A rubber bellows closes the gap round the height-adjustable cutting motor of a robotic mower. Design the piece that clamps its upper flange. Datum: the top face and axis of the round collar under the flange; sizes in mm.

- Collar: radius 51.5 to 54.5. Flange: radius 49.6 to 55.5, 2 thick, to be squeezed to 1.6. It pushes back with about 1.3 N per mm of rim.
- Four chassis bosses for 3.9 mm screws at ±44 across, ±42 fore and aft, their tops 1.6 above the collar. The legs of the lift frame, 13.2 across, stand on this piece over the same screws; their length will follow it.
- Moving past: the motor housing, 75 across; two guide sleeves, 13.6 across, at ±64 on the cross axis; crossbars that come down to 11.4 above the collar; at the rear, a boss with pin heads, out to radius 48 and down to 5.2.
- Damp. 20,000 a year.

The screws stand at the corners, up to 86 mm apart along the rim, while the rubber pushes everywhere. So the ring must be stiff between them. A flat ring 3 mm thick would bow by roughly 1.7 mm there, more than the whole squeeze of 0.4 mm. A rib 2.5 mm wide and 6 mm high on top makes the section about twelve times as stiff, and the bow falls to about 0.15 mm. It stands outside the pin heads and ends 10.6 mm above the collar, just under the crossbars.

The ring covers the flange from radius 46 to 56. That clears the motor housing inside, and the guide sleeves outside by about 1 mm. Four ears, 13 mm wide, reach out to the bosses. They rest on the bosses' tops, so these set the squeeze and not the fitter's hand.

Glass-filled PA6 is stiff enough and doesn't corrode. All features face up or down, so a plain two-part mould makes it.

The model, in build123d:

```python
"""Bellows ring. It is drawn on the collar's axis, with z = 0 on the ground, 117 mm below the collar's top face."""

from build123d import *

WALL = 3
CLEAR = 4.5
GASKET_GAP = 1.6
COLLAR_R = 51.5
COLLAR_TOP = 117
BRIDGE_LEG = (44, 42)


def oblong(width, length, radius, x=0, y=0):
    return [(x + i * width / 2, y + k * length / 2, radius) for i, k in ((1, -1), (1, 1), (-1, 1), (-1, -1))]


def turned(profile):
    """A solid of revolution about z from (radius, z)."""
    return Solid.revolve(Face(Wire.make_polygon([(r, 0, z) for r, z in profile])), 360, Axis.Z)


def grid(width, length, x=0, y=0):
    return [p[:2] for p in oblong(width, length, 0, x, y)]


with BuildPart() as ring:
    with BuildSketch(Plane.XY.offset(COLLAR_TOP + GASKET_GAP)):
        Circle(COLLAR_R + 4.5)
        for x, y in grid(2 * BRIDGE_LEG[0], 2 * BRIDGE_LEG[1]):
            SlotCenterPoint((x * 0.93, y * 0.93), (x, y), 13)
        Circle(46, mode=Mode.SUBTRACT)
        with GridLocations(2 * BRIDGE_LEG[0], 2 * BRIDGE_LEG[1], 2, 2):
            Circle(CLEAR / 2, mode=Mode.SUBTRACT)
    extrude(amount=WALL)
    top = COLLAR_TOP + GASKET_GAP + WALL
    add(turned([(51, top), (53.5, top), (53.4, top + 6), (51.1, top + 6)]))  # keeps it flat between the screws

result = ring.part
```
